- Last gear before the output of a miniature servo, 300,000 a year.
- It turns freely on a Ø0.8 steel pin. Below it is the hub of another gear, top face taken as height 0; above it a fixed seat at 4.15 (mm).
- Driver: 9 teeth, module 0.3, shift +0.5, centre distance 4.3, from -0.1 to 1.35. Ratio 19:9.
- Driven: output wheel, 20 teeth, module 0.3, shift +0.01, on the driver's axis, from 1.45 to 3.65. Ratio 20:8.
- All teeth 20°.
- Up to 1.95 the housing leaves a radius of 3.4 round this pin; above that it narrows to 1.9.
- At stall it carries about 26 mN m, in either direction, in damp air.

This gear carries the highest torque of any on a pin, through only eight teeth. With the load on one pinion tip: 6 x 17 N x 0.44 / (2.2 x 0.51²) = 78 MPa. The wheel's teeth see a little more: 6 x 8.6 N x 0.433 / (1.25 x 0.458²) = 85 MPa. Both are beyond damp plain nylon at about 45 and within glass-filled at about 110, so the gear is moulded in PA6-GF30.

The wheel, 1.25 mm thick, lies at the bottom, where there is width. The pinion stands 2.5 mm above it, so nearly all of the output wheel's 2.2 mm face stays in mesh wherever the gear floats. At 1.58 mm its tip radius clears the narrow housing.

A +0.35 module shift keeps the eight teeth from being badly undercut and leaves about 0.56 mm round the 0.82 mm bore. A plain hub 0.2 mm long ends the gear, so the teeth don't rub on the seat. At 3.95 mm overall it has 0.2 mm of end play.

CAD program (CadQuery, mm):

```python
"""Fourth gear, wheel down; its pinion stands where the housing is narrow.

z = 0 is the wheel's underside, which rests on the hub below. The heights ending in _Z
count from the servo's base, 17.35 below that hub's top face.
"""

import math
import cadquery as cq

EDGE, BREAK = 0.2, 0.1
FINE_LEAD_IN = 0.15
PIN_D = 0.8
BORE_PLAY = 0.02
END_PLAY, HEAD_ROOM, WHEEL_GAP = 0.05, 0.15, 0.15  # under each gear, over each stack, between passing wheels
SEAT_Z = 15
UPPER_SEAT_Z = 21.5
PRESSURE_ANGLE, ADDENDUM, ROOT_ROUND = 20, 0.9, 0.35  # degrees, modules
SLOW = (1.1, 0.04)
LAST = (1.1, 0.03)
WHEEL_4 = (0.3, 19, -0.14, SLOW)
PINION_4 = (0.3, 8, 0.35, LAST)
WHEEL_2_FACE = 0.85
WHEEL_3_FACE = 1.2
WHEEL_4_FACE = 1.25
GEAR_2_Z = SEAT_Z + END_PLAY
GEAR_3_Z = GEAR_2_Z + WHEEL_2_FACE + WHEEL_GAP
GEAR_4_Z = GEAR_3_Z + WHEEL_3_FACE + WHEEL_GAP
WELL_R, WELL_D, WELL_DEPTH, WELL_COUNT = 1.7, 0.8, 0.15, 3


def polar(radius, angle):
    return radius * math.cos(math.radians(angle)), radius * math.sin(math.radians(angle))


def root_radius(gear):
    module, teeth, shift, (dedendum, _) = gear
    return module * (teeth / 2 + shift - dedendum)


def tip_radius(gear):
    module, teeth, shift, _ = gear
    return module * (teeth / 2 + shift + ADDENDUM)


def toothed(gear, turn):
    """An involute gear's outline, with the middle of one tooth at the angle turn."""
    module, teeth, shift, (_, backlash) = gear
    alpha = math.radians(PRESSURE_ANGLE)
    pitch_r = module * teeth / 2
    base_r, tip_r, root_r = pitch_r * math.cos(alpha), tip_radius(gear), root_radius(gear)
    thickness = module * (math.pi / 2 + 2 * shift * math.tan(alpha)) - backlash / 2

    def half(radius):
        roll = math.acos(min(base_r / radius, 1))
        return math.degrees(thickness / (2 * pitch_r) + math.tan(alpha) - alpha - math.tan(roll) + roll)

    foot_r = root_r + module * ROOT_ROUND
    middle_r = base_r + 0.4 * (tip_r - base_r)
    step = 360 / teeth
    outline = cq.Workplane("XY").moveTo(*polar(foot_r, turn - half(foot_r)))
    for k in range(teeth):
        at = turn + k * step
        outline = (
            outline.lineTo(*polar(base_r, at - half(base_r)))
            .threePointArc(polar(middle_r, at - half(middle_r)), polar(tip_r, at - half(tip_r)))
            .threePointArc(polar(tip_r, at), polar(tip_r, at + half(tip_r)))
            .threePointArc(polar(middle_r, at + half(middle_r)), polar(base_r, at + half(base_r)))
            .lineTo(*polar(foot_r, at + half(foot_r)))
            .threePointArc(polar(root_r, at + step / 2), polar(foot_r, at + step - half(foot_r)))
        )
    return outline.close()


def gear_teeth(gear, turn, height):
    """Teeth standing on z = 0, their upper ends chamfered so that they slide into mesh."""
    blank = (
        cq.Workplane("XY")
        .circle(tip_radius(gear) + BREAK)
        .extrude(height)
        .faces(">Z")
        .edges()
        .chamfer(FINE_LEAD_IN + BREAK)
    )
    return toothed(gear, turn).extrude(height).intersect(blank)


def gate_wells():
    well = cq.Solid.makeCone(WELL_D / 2, WELL_D / 2 - BREAK, WELL_DEPTH)
    return (
        cq.Workplane("XY")
        .polarArray(WELL_R, 0, 360, WELL_COUNT)
        .eachpoint(lambda loc: well.moved(loc))
    )


large = WHEEL_4
face = WHEEL_4_FACE
small = PINION_4
facing = (0, 0)
bore_d = PIN_D + BORE_PLAY
length = UPPER_SEAT_Z - HEAD_ROOM - GEAR_4_Z
hub = EDGE

gear = (
    gear_teeth(large, facing[0] + 180 / large[1], face)
    .union(gear_teeth(small, facing[1], length - hub))
    .union(cq.Workplane("XY").circle(root_radius(small) - END_PLAY).extrude(length))
    .cut(cq.Workplane("XY").circle(bore_d / 2).extrude(length))
)
gear = (
    gear.edges("%CIRCLE")
    .filter(lambda e: e.IsClosed() and abs(2 * e.radius() - bore_d) < 0.005)
    .chamfer(FINE_LEAD_IN)
)

result = gear.cut(gate_wells())
```
